Background: a lift that cantilevers forward is bolted to an aluminium wall plate, 15 mm thick, which spans two frame columns. Alone the plate would bow. Four level stiffeners, 220 apart in height, go behind it.

Requirements, from the stiffener's middle, with x along it:
- It lies against the plate's flat back, which is 705 wide.
- Screws (M8) reach through the plate into the columns at x = -330.5 and 330.5.
- The plate has M8 threads at x = 82.5 and 182.5, behind the lift.
- The lift's moment arrives as 4.2 kN, pushing or pulling midway between those threads. Let one stiffener take it, and keep its bow below 0.1 mm.
- All screws go in from the rear with a hex key.
- Indoor air; 60 a year.

Stiffness decides this piece. A 220 high strip of the plate alone would bow about 4 mm under 4.2 kN. S355 tube of 100 x 50 x 5, set with its 100 side away from the plate, has 1.67 million mm⁴ and bows 0.05 mm over the 661 between the columns. The stress at the screw holes is about 20 MPa.

The tube is sawn to 705, the plate's width. Screws through its full depth would be over 100 long and would squeeze the hollow section. I let their heads bear on the inside of the front wall instead. Each of the four places has a 9 hole in front and a 15 hole opposite, through which the M8 screw and its key go in.

Both rows are drilled in one jig so that they line up. Zinc plating reaches only some 50 in from the open ends, and the steel further in stays nearly bare. The inside is therefore sprayed with rust-preventing oil after plating, which is enough in indoor air.

The part in CadQuery (millimetres):

```python
"""Wall rib. Its screws bear on the inside of its front wall, and the key reaches them through its back."""

import cadquery as cq

CLEARANCE = {2.5: 2.9, 3: 3.4, 4: 4.5, 5: 5.5, 6: 6.6, 8: 9}


def spaced(count, pitch):
    """Even places about zero."""
    return [(k - (count - 1) / 2) * pitch for k in range(count)]


WALL, CORNER = 5, 6
LIFT_X = 200
WALL_PLATE = (-285, 420, 220, 1405)
WALL_BOLTS_X = (WALL_PLATE[0] + 22, WALL_PLATE[1] - 22)
RIB_DEEP = 100
RIB_HIGH = 50
RIB_SCREWS = spaced(2, 100)
RIB_KEY_HOLE = 15


def tube(plane, long, wide, high, wall=WALL, corner=CORNER):
    """Hollow section, centred on the plane."""
    end = cq.Workplane(plane).workplane(offset=-long / 2)
    core = (wide - 2 * corner, high - 2 * corner)
    outside = end.rect(*core).offset2D(corner).extrude(long)
    inside = end.rect(*core).offset2D(corner - wall).extrude(long, combine=False)
    return outside.cut(inside)


RIB_LONG = WALL_PLATE[1] - WALL_PLATE[0]
RIB_X = sum(WALL_PLATE[:2]) / 2

holes = [(x - RIB_X, 0) for x in (*WALL_BOLTS_X, *[LIFT_X + x for x in RIB_SCREWS])]
screw_holes = (
    cq.Workplane("XZ", origin=(0, -RIB_DEEP / 2, 0))
    .pushPoints(holes)
    .circle(CLEARANCE[8] / 2)
    .extrude(-WALL)
)
key_holes = (
    cq.Workplane("XZ", origin=(0, RIB_DEEP / 2, 0))
    .pushPoints(holes)
    .circle(RIB_KEY_HOLE / 2)
    .extrude(WALL)
)
rib = tube("YZ", RIB_LONG, RIB_DEEP, RIB_HIGH).cut(screw_holes).cut(key_holes)

result = rib
```
